When a spraying drone is folded for the road, two arm tubes lie one above the other beside each side beam, and this part keeps them from swinging out. Take the beam's outer face and lower edge as datum. The upper tube's axis lies 72.4 mm out and 120 mm up, the lower one's 68.2 mm out and 40 mm up. Both swing in level from outboard, end 4° askew to the beam, and wear a rubber sleeve 53 mm across, 1.5 mm thick and 48 mm long. The beam is 80 mm high, with M4 threads 24 mm to either side of the part's middle, 20 and 62 mm up. A whip antenna hangs on an M4 screw parallel to the beam, 63 mm out and 4 mm up. The heavier arm weighs about 10 kg; a hand pull must free it. Sun, spray and road shocks apply. Yearly need: 3,000.

Holding a tube against road shocks and letting it go by hand suggests a snap fit, with the rubber sleeve as the spring. Each mouth is 52 mm wide, 1 mm less than the sleeve, so the rubber gives 0.5 mm a side and the jaws hardly bend. Behind the mouth the seat opens to 55 mm. The part is 30 mm thick, and at 4° the tube wanders 2.1 mm across that, which the seat's 2 mm of play and its draft take up.

Glass-filled nylon is stiff enough for the jaws and moulds well at 3,000 a year. A solid block would sink and warp, so both faces are pocketed down to a 3 mm middle web, with walls of about 3 mm and ribs of 2.4 mm that run from the seats toward the beam.

Ears 3.6 mm thick reach 32 mm to either side for the four beam screws. Their holes lie across the mould's pull and are drilled afterwards. The antenna's slot lies along it and is moulded.

The part in FreeCAD (millimetres):

```python
"""Cradle, in the aircraft's axes: the beam's outer face is at x = 188 and its lower edge at z = 516, with x outboard and z up; y = 0 is the part's middle."""

import FreeCAD as App
import Part
from FreeCAD import Vector
from math import cos, hypot, radians, sin, tan

X, Z = Vector(1, 0, 0), Vector(0, 0, 1)
ARC, INTERSECTION = 0, 2  # joins of makeOffset2D
PLATE = 4.76
WALL = 2.5  # only sets the corner radius below; the cradle's own walls are about 3
ROOT_R = WALL / 2  # inside corners of mouldings
CLEAR = {3: 3.4, 4: 4.5, 5: 5.5, 6: 6.6}
BEAM_X = 188
BEAM_LOW = 516
BEAM_TOP = 596
FRONT_Y, FRONT_Z, REAR_Y, REAR_Z = -322, 636, 306, 556
CRADLE_Y, CRADLE_HALF = -12, 15
CRADLE_SCREWS = [(y, z) for y in (-24, 24) for z in (536, 578)]
WHIP_X, WHIP_Z = 251, 520
SWEEP = 42
FOLD = 128
FORK_BACK = 46
SLEEVE_D = 53


def slope(angle):
    return tan(radians(angle))


def plain(spots, along, d, through):
    """Holes whose full diameter reaches that deep."""
    return [Part.makeCylinder(d / 2, through, Vector(*p), along) for p in spots]


def offset(wire, distance, join=ARC):
    return wire.makeOffset2D(distance, join).Wires[0]


def outline(points, height=0, corner=0):
    """Closed wire through counterclockwise points, at that height."""
    corners = [Vector(u, v, 0) for u, v in points]
    wire = Part.makePolygon(corners + corners[:1])
    if corner:
        wire = offset(offset(wire, -corner, INTERSECTION), corner)
    return wire.translated(Z * height)


def strip(a, b, width):
    """Corners of a rib from a to b."""
    k = width / 2 / hypot(b[0] - a[0], b[1] - a[1])
    du, dv = (a[1] - b[1]) * k, (b[0] - a[0]) * k
    return [(a[0] - du, a[1] - dv), (b[0] - du, b[1] - dv), (b[0] + du, b[1] + dv), (a[0] + du, a[1] + dv)]


def drafted(points, height, draft, corner=0):
    """A polygon raised from the plane, its sides leaning in by the draft."""
    shift, far = height * slope(draft), []
    corners = [Vector(u, v, 0) for u, v in points]
    for k, p in enumerate(corners):
        a = (p - corners[k - 1]).normalize()
        b = (corners[(k + 1) % len(corners)] - p).normalize()
        q = p + Z.cross(a + b) * (shift / (1 + a.dot(b)))
        far.append((q.x, q.y))
    return Part.makeLoft([outline(points, 0, corner), outline(far, height, corner and corner - shift)], True, True)


def box_points(u0, u1, v0, v1):
    return [(u0, v0), (u1, v0), (u1, v1), (u0, v1)]


FRONT_X, REAR_X = BEAM_X + PLATE + FORK_BACK, BEAM_X + FORK_BACK
PIVOTS = [(FRONT_X, FRONT_Y, FRONT_Z), (REAR_X, REAR_Y, REAR_Z)]
NOTCHES = [(x + abs(y - CRADLE_Y) * slope(90 + SWEEP - FOLD), z) for x, y, z in PIVOTS]


def cradle_pocket(cell):
    """The room between ribs, down to the middle web; the slit in the upper jaw takes half the radius."""
    root = ROOT_R if cell.Area > 2 * cell.OuterWire.Length else ROOT_R / 2
    corner = root + 0.3
    mouth = offset(offset(cell.OuterWire, -corner, INTERSECTION), corner)
    floor = offset(mouth, -(CRADLE_HALF - 1.5) * slope(0.7), INTERSECTION)
    pocket = Part.makeLoft([mouth.translated(Z * CRADLE_HALF), floor.translated(Z * 1.5)], True, True)
    return pocket.makeFillet(root, [e for e in pocket.Edges if e.CenterOfMass.z < 1.51])


def cradle_moulding():
    """Ribbed double clip for the folded arms; its mouths are 1 mm narrower than their rubber sleeves."""
    seat, mouth = SLEEVE_D / 2 + 1, SLEEVE_D / 2 - 0.5
    back = BEAM_X + 0.2
    shape = [(back, BEAM_LOW + 2), (225, 513), (268, 513), (272, 520), (272, 664), (264, 672), (219, 670), (203, 600), (back, BEAM_TOP - 2)]
    ribs = [((212, 510), (212, 596)), ((185, 596), (275, 596))]
    for x, z in NOTCHES:
        ribs += [((x, z), (x + 80 * cos(radians(a)), z + 80 * sin(radians(a)))) for a in (165, 195)]
        ribs += [((x, z), (x + 52 * cos(radians(a)), z + 52 * sin(radians(a)))) for a in (130, 230)]

    # One half, lying on its middle plane with the aircraft's z along Y
    solid_areas = []
    for x, z in NOTCHES:
        r = (seat + 3) / cos(radians(15))
        solid_areas.append([(x + r * cos(radians(a)), z + r * sin(radians(a))) for a in range(15, 375, 30)])
        solid_areas.append(box_points(x, x + 40, z - mouth - 3, z + mouth + 3))
    solid_areas += [strip(a, b, 2.4) for a, b in ribs]
    solid_areas.append(box_points(WHIP_X - 4.8, WHIP_X + 4.8, WHIP_Z - 9, WHIP_Z + 9))
    cells = Part.Face(offset(outline(shape), -3)).cut([Part.Face(outline(p)) for p in solid_areas])

    cuts = []
    for x, z in NOTCHES:
        cuts.append(Part.makeCone(seat, seat + CRADLE_HALF * slope(1), CRADLE_HALF, Vector(x, z, 0)))
        cuts.append(drafted(box_points(x, x + 40, z - mouth, z + mouth), CRADLE_HALF, -1))
    cuts += [cradle_pocket(f) for f in cells.Faces if f.Area > 0.9 * f.OuterWire.Length]
    half = drafted(shape, CRADLE_HALF, 1).cut(cuts)
    half = half.fuse([drafted(box_points(BEAM_X, BEAM_X + 3.6, z - 8, z + 8), 32, 0.5) for _, z in CRADLE_SCREWS[:2]])
    half = half.cut(drafted(box_points(WHIP_X - 2.2, WHIP_X + 2.2, WHIP_Z - 4, WHIP_Z + 5.5), CRADLE_HALF, -0.6, 1))

    cradle = half.fuse(half.mirror(Vector(0, 0, 0), Z)).removeSplitter()
    return cradle.rotated(Vector(0, 0, 0), X, 90)


CRADLE_HOLES = plain([(BEAM_X + 4, *p) for p in CRADLE_SCREWS], -X, CLEAR[4], 5)
blank = cradle_moulding()

result = blank.cut(CRADLE_HOLES)
Part.show(result)
```
